A mower robot looks ahead with three sensors that must keep their aim relative to each other. This part holds all three above the robot's inner lid.

Positions are x from the centre line and y forward from the rear axle, in mm.

- Stands on four plastic bosses with flat tops at one level, at x ±92, y 304 and 350, for 2.9 mm screws.
- LiDAR, 194 g and 6 W: M3 threads at x −59 and −7, y 326 and 358.
- Camera, 45 g: M3 at x 26 and 46, y 352.
- Headlight, 18 g: M3 at x 75, y 346 and 358.
- All three have flat undersides at one level and are screwed from below.
- The front wall's inside is at y 374 near x ±100. Leads cross at y 293, about 20 above the bosses.
- A dropped carton: 50 g.
- Damp air; 60,000 a year.

At 50 g the 257 g of sensors weigh 126 N, across 184 mm between the bosses. A flat 2 mm sheet has a second moment of about 50 mm⁴ and would sag by some 5 mm.

So I turn up the rear edge. The lip makes the part 16 mm tall and brings the second moment to about 2,000 mm⁴. At the lip the sag drops to about 0.1 mm and the stress to about 40 MPa. But the sensors' weight acts some 50 mm ahead of the lip and twists the sheet, whose torsion constant is only about 230 mm⁴. Under the sensors it can sink by up to some 3 mm, less what their housings stiffen. It springs back: even the flat sheet alone would see only about 120 MPa, and 5052-H32 yields at 160 or more. The lip stands at the back, clear of the sensors and under the leads.

Aluminium also spreads the LiDAR's 6 W, which a plastic plate would not. 5052 bends over a 2 mm inner radius without cracking and needs no coating in damp air.

The plate is 200 mm wide and has twelve equal holes of 3.4 mm, so one punch size serves bosses and sensors alike. One flat face carries everything, and one progressive die pierces, trims and bends it. R4 corners and tumbling take the sharpness off.

The part in build123d (millimetres):

```python
"""Sensor bracket."""

import math
from build123d import *

SIDES = (1, -1)  # right, left
SMALL_CLEAR = 3.4


def slope(degrees):
    return math.tan(math.radians(degrees))


def both(places):
    """Each place, and its twin on the left."""
    return [(side * x, *rest) for x, *rest in places for side in SIDES if x or side > 0]


def outline(corners, grow=0, z=0):
    """A face through corners (x, y, radius), grown all round by grow."""
    area = sum(a[0] * b[1] - b[0] * a[1] for a, b in zip(corners, [*corners[1:], corners[0]]))
    corners = list(corners if area > 0 else reversed(corners))
    spots, ends, edges = [Vector(c[0], c[1], z) for c in corners], [], []
    for k, corner in enumerate(corners):
        come, go = (spots[k] - spots[k - 1]).normalized(), (spots[(k + 1) % len(spots)] - spots[k]).normalized()
        turn = math.atan2(come.cross(go).Z, come.dot(go))
        out = Vector(come.Y + go.Y, -come.X - go.X).normalized()
        tip = spots[k] + out * (grow / math.cos(turn / 2))
        r = max(corner[2] + grow * math.copysign(1, turn), 0.5) if len(corner) > 2 and corner[2] else 0
        leg = r * abs(math.tan(turn / 2))
        ends.append((tip - come * leg, tip - out * math.copysign(r / math.cos(turn / 2) - r, turn), tip + go * leg, r))
    for k, (start, middle, end, r) in enumerate(ends):
        edges.append(Edge.make_line(ends[k - 1][2], start))
        if r:
            edges.append(Edge.make_three_point_arc(start, middle, end))
    return Face(Wire(edges))


def turned(profile, at=(0, 0)):
    """A section of corners (r, z, radius) turned about the upright through at."""
    return Solid.revolve(Plane.XZ * outline(profile), 360, Axis.Z).translate((at[0], at[1], 0))


def peg(d, z0, z1, at=(0, 0), draft=0, edge=0):
    """A round of diameter d at z1, where its edge has that radius; it widens toward z0 by draft degrees."""
    return turned([(0, z0), (d / 2 + abs(z1 - z0) * slope(draft), z0), (d / 2, z1, edge), (0, z1)], at)


def cut(*shapes):
    add(list(shapes), mode=Mode.SUBTRACT)


LIDAR_AT = (-33, 239)
CAMERA_AT = (36, 244)
LAMP_AT = (75, 247.5)
BRACKET_SCREWS = both([(92, 304), (92, 350)])
BRACKET_HALF, BRACKET_FRONT, BRACKET_DEPTH, BRACKET_LIP, BRACKET_T, BRACKET_CORNER = 100, 366, 70, 12, 2, 4
SENSOR_SCREWS = [(LIDAR_AT[0] + x, y) for x in (-26, 26) for y in (326, 358)] + [(CAMERA_AT[0] + x, 352) for x in (-10, 10)] + [(LAMP_AT[0], y) for y in (346, 358)]


def bent_section(flats, bends, r, t):
    """The section of a strip that starts along +x on y = 0: flats joined by bends of inner radius r, which turn left if positive."""
    at, way, low, high = Vector(0, t / 2), Vector(1, 0), [], []
    left = lambda v: v.rotate(Axis.Z, 90)
    for length, angle in zip(flats, [*bends, 0]):
        for edges, s in ((low, -t / 2), (high, t / 2)):
            edges.append(Edge.make_line(at + left(way) * s, at + way * length + left(way) * s))
        at += way * length
        if angle:
            centre = at + left(way) * math.copysign(r + t / 2, angle)
            for edges, s in ((low, -t / 2), (high, t / 2)):
                edges.append(Edge.make_three_point_arc(*[centre + (at + left(way) * s - centre).rotate(Axis.Z, angle * f) for f in (0, 0.5, 1)]))
            at, way = centre + (at - centre).rotate(Axis.Z, angle), way.rotate(Axis.Z, angle)
    return Face(Wire([*low, Edge.make_line(low[-1] @ 1, high[-1] @ 1), *high, Edge.make_line(low[0] @ 0, high[0] @ 0)]))


def corners_of(strip, thick):
    """The edges across a bent strip's thickness."""
    return strip.edges().filter_by(GeomType.LINE).filter_by(lambda edge: abs(edge.length - thick) < 0.001)


section = Plane((BRACKET_HALF, BRACKET_FRONT, 0), (0, -1, 0), (-1, 0, 0)) * bent_section([BRACKET_DEPTH, BRACKET_LIP], [90], BRACKET_T, BRACKET_T)
with BuildPart() as bracket:
    extrude(section, 2 * BRACKET_HALF, (-1, 0, 0))
    fillet(corners_of(bracket, BRACKET_T), BRACKET_CORNER)
    cut(*[peg(SMALL_CLEAR, 0, BRACKET_T, at) for at in BRACKET_SCREWS + SENSOR_SCREWS])

result = bracket.part
```
